Background: a welding torch is bolted to a robot's flange, and the torch's mount may come to welding voltage. A part between the two must keep that voltage off the robot while holding the torch in line.

Requirements:
- Flange: 50 mm across, recess 25 H7, 7 mm deep.
- Mount: 60 mm across, recess 25 mm, 2.5 mm deep.
- Four M6 screws on 40 mm, each tightened to 6 N m. They run in insulating bushes of 8 mm, which reach 2.5 mm into this part. Under each head, a steel washer of 12 mm lies on the bush's 15 mm flange, in a counterbore of 15.4 mm that opens to the mount's front.
- A 6 mm ceramic pin, 20 mm from the axis, clocks the mount directly to the flange.
- Conductive dust settles on all outer surfaces.
- The torch gets warm, and the joint must not creep loose.

Under steady clamping and warmth a soft plastic would creep, so the disc is turned from phenolic laminate. Four M6 screws at 6 N m give about 5 kN each. Spread over some 1,240 mm² of flange face, that is 16 MPa, which the laminate carries easily.

The plate is 4 mm thick. Its diameter follows the mount at 60 mm and so stands 5 mm past the flange all round. Round the rim, dust must bridge 9 mm of surface to reach from mount to flange, where a flush disc would offer only 4. The screws leave a shorter way, which the disc can't lengthen: they touch the flange, and from their washers to the counterbores' walls it is only 1.7 mm. Once they are tightened, each counterbore must be filled with silicone sealant over the screw's head, before the torch goes on.

A spigot 2 mm high on each side centres flange and mount on each other, and leaves 0.5 mm free in the mount's shallow recess. The screw holes are 8 mm, so the bushes enter them and cover the gap at the joint. The pin's hole is 6.2 mm: the pin locates the metal parts, and the disc must not argue with it.

The part in CadQuery (millimetres):

```python
"""Insulating disc."""

import cadquery as cq

PLAY = 0.04  # comes off the spigots' radius
LEAD = 0.5  # lead-in of seats and pilots

FLANGE_RECESS = (25, 7)
TOOL_SPOTS = (20, 45, 360, 4)  # radius, start angle, angle, count
TOOL_PIN = [(0, 20)]
MOUNT_D = 60
INSULATOR_T = 4
INSULATOR_SPIGOT = 2
BUSH_D = 8

SPIGOT_R = FLANGE_RECESS[0] / 2 - PLAY

spigots = (
    cq.Workplane("XY", origin=(0, 0, -INSULATOR_SPIGOT))
    .circle(SPIGOT_R)
    .extrude(INSULATOR_T + 2 * INSULATOR_SPIGOT)
    .faces("<Z or >Z")
    .edges()
    .chamfer(LEAD)
)

result = (
    cq.Workplane("XY")
    .circle(MOUNT_D / 2)
    .polarArray(*TOOL_SPOTS)
    .circle(BUSH_D / 2)
    .pushPoints(TOOL_PIN)
    .circle(6.2 / 2)
    .extrude(INSULATOR_T)
    .union(spigots)
)
```
